One part must hold four thrusters and a fibre pack in an underwater vehicle's flooded tail. Measure forward from its aft face and outward from the hull's axis.

- The aft face rests on four bosses at radius 98, which take 4.2 tapping screws: top, bottom and sides. The tail's inside radius is 106; a bulkhead stands 35 forward.
- Thrusters, 54 diameter, sit at 45° between the bosses. Their front faces centre at radius 95, 18 forward; their axes converge aft by 6°.
- On each face: M4 threads 18 to either side; a cable gland 10 inward, its hexagon 16 across flats, with a 5.5 lead; a 12 anode 14 inward and 16 clockwise, seen from astern.
- The pack's 100 body passes through; its 126 flange seats in front, with M4 at radius 57 inward of each boss.

The thrusters are already in the tail, large plugs moulded on, when this part enters from ahead. Allow for 50 N from each, either way. 20 a year.

Large plugs on fixed leads decide the shape: nothing may have to be threaded over them. Four ways, open to the rim, let the plate pass the thrusters, and each seat has an 8 mm slot to the rim in which the lead is laid.

The plate is 8 thick and 208 across, with a 100.6 hole for the fibre pack. The pack's M4 screws enter threaded inserts, pressed into the 5 holes at radius 57. Each seat is an 8 mm pad square to its thruster's canted axis, ahead of the front face. Cheeks beside the housing, 1 mm clear of it, join each pad to the plate. Openings of 20.4 and 13.5 clear gland and anode.

The thruster screws pass 7.3 holes that take steel sleeves, so the clamp is metal on metal and does not relax as nylon creeps. Each sleeve needs a flange, 12 across, in front of the pad: the screw's head is only 7 across and would slip through the hole.

Four canted seats on one plate would be slow to mill. Printed in PA12 they come in one piece, without tooling, and stand sea water.

CAD program (CadQuery, mm):

```python
"""Thruster carrier. A plate with four seats. Ways and slots are open to the rim, so that it goes in over thrusters whose plugs are already moulded on.

The hull's axis is the y axis, and y runs aft: the plate's aft face lies at y = 886. x points to port, z up.
"""

import math
import cadquery as cq

POD_ANGLES = (45, 135, 225, 315)
CARRIER_Y = 878
CARRIER_T = 8
CARRIER_R = 104
CARRIER_SCREW_R = 98
SEAT_X, SEAT_Y, CHEEK_L, LEAD_SLOT = 33, (-26, 8), 14, 8  # each thruster's seat stands ahead of the carrier's plate; its lead is laid in through the slot
SPOOL_R = 50
SPOOL_SCREW_R = 57
CANT, THRUSTER_Y, THRUSTER_OFF = 6, 868, 95
HOUSING_R = 27
THRUSTER_SCREW_X, THRUSTER_PORT_Y, THRUSTER_PAD = 18, -10, 8
LIMITER_D = 7
ZINC_AT = (16, -14)
ZINC_R = 6

THRUSTER = cq.Plane(
    origin=(0, THRUSTER_Y, THRUSTER_OFF),
    xDir=(-1, 0, 0),
    normal=(0, math.cos(math.radians(CANT)), -math.sin(math.radians(CANT))),
)
PODS = [cq.Location((0, 0, 0), (0, 1, 0), a) * cq.Location(THRUSTER) for a in POD_ANGLES]
CARRIER_END = CARRIER_Y + CARRIER_T


def thruster_ways(y):
    """Four slots, open outward, that clear the thrusters as far back as y."""
    inner = THRUSTER_OFF - (y - THRUSTER_Y) * math.tan(math.radians(CANT))
    width = 2 * HOUSING_R + 2
    return (
        cq.Workplane("XZ", origin=(0, y, 0))
        .polarArray(inner + 15, 45, 360, 4)
        .slot2D(30 + width, width)
        .extrude(CARRIER_T)
    )


seat = (
    cq.Workplane("XY", origin=(0, sum(SEAT_Y) / 2, -THRUSTER_PAD))
    .rect(2 * SEAT_X, SEAT_Y[1] - SEAT_Y[0])
    .extrude(THRUSTER_PAD + CHEEK_L + 3)
    .edges("|Z")
    .fillet(3)
    .copyWorkplane(cq.Workplane("XY"))
    .rect(2 * HOUSING_R + 2, 80)
    .cutBlind(CHEEK_L + 3)
    .moveTo(0, (THRUSTER_PORT_Y + 40) / 2)
    .rect(LEAD_SLOT, 40 - THRUSTER_PORT_Y)
    .cutBlind(-THRUSTER_PAD)
    .moveTo(ZINC_AT[0] / 2, ZINC_AT[1] + 1)
    .rect(ZINC_AT[0], 10)
    .cutBlind(-THRUSTER_PAD)
    .moveTo(0, THRUSTER_PORT_Y)
    .circle(20.4 / 2)
    .cutBlind(-THRUSTER_PAD)
    .pushPoints([(THRUSTER_SCREW_X, 0), (-THRUSTER_SCREW_X, 0)])
    .circle((LIMITER_D + 0.3) / 2)
    .cutBlind(-THRUSTER_PAD)
    .moveTo(*ZINC_AT)
    .circle((2 * ZINC_R + 1.5) / 2)
    .cutBlind(-THRUSTER_PAD)
)

aft = cq.Workplane("XZ", origin=(0, CARRIER_END, 0))
carrier = (
    aft.circle(CARRIER_R + 1)
    .circle(SPOOL_R + 0.3)
    .extrude(CARRIER_T)
    .cut(thruster_ways(CARRIER_END))
)
screw_holes = (
    cq.Workplane("XZ", origin=(0, CARRIER_END, 0))
    .polarArray(CARRIER_SCREW_R, 0, 360, 4)
    .circle(4.6 / 2)
    .extrude(CARRIER_T)
)
spool_holes = (
    cq.Workplane("XZ", origin=(0, CARRIER_END, 0))
    .polarArray(SPOOL_SCREW_R, 0, 360, 4)
    .circle(5 / 2)
    .extrude(CARRIER_T)
)
carrier = carrier.cut(screw_holes).cut(spool_holes)
for place in PODS:
    carrier = carrier.union(cq.Workplane(obj=seat.val().moved(place)))
carrier = carrier.intersect(cq.Workplane("XZ", origin=(0, CARRIER_END, 0)).circle(CARRIER_R).extrude(50))

result = carrier
```
